This piece holds up a transfer cart's rail head, a bar 40 mm wide, 25 mm high and 4,600 mm long, so that its top lies 60 mm above the floor of the steel channel that it stands in. A wheel presses on the middle of the head with up to 29 kN, and a safety hook on the cart travels under the head: its toe reaches 12 mm in from the head's inner edge, fills the height from 2 to 25 mm below the head, and can wander 1 mm sideways. The track is grouted into a workshop floor, and 24 of these are needed a year.

The height is what remains under the head: 60 - 25 = 35. The hook decides the rest. A 15 web under the middle of the head would leave the toe 0.5; set 5 outward, it leaves 5.5, enough for the toe's wander and a small weld.

The wheel's load then acts 5 off the web's middle but still within its thickness. Spread over 50 of length it gives 29,000 / 750 = 39 MPa, and the offset adds 29,000 x 5 / 1,875 = 77 MPa. S355 carries this easily. The piece is plain flat bar, sawn to the full 4,600, so the head is supported everywhere.

The part in CadQuery (millimetres):

```python
"""Rail web."""

import cadquery as cq

TRACK_L = 4600
RAIL_H = 60
HEAD_H = 25
WEB_T = 15

length = TRACK_L
w = WEB_T
h = RAIL_H - HEAD_H

result = cq.Workplane("XY").box(length, w, h)
```
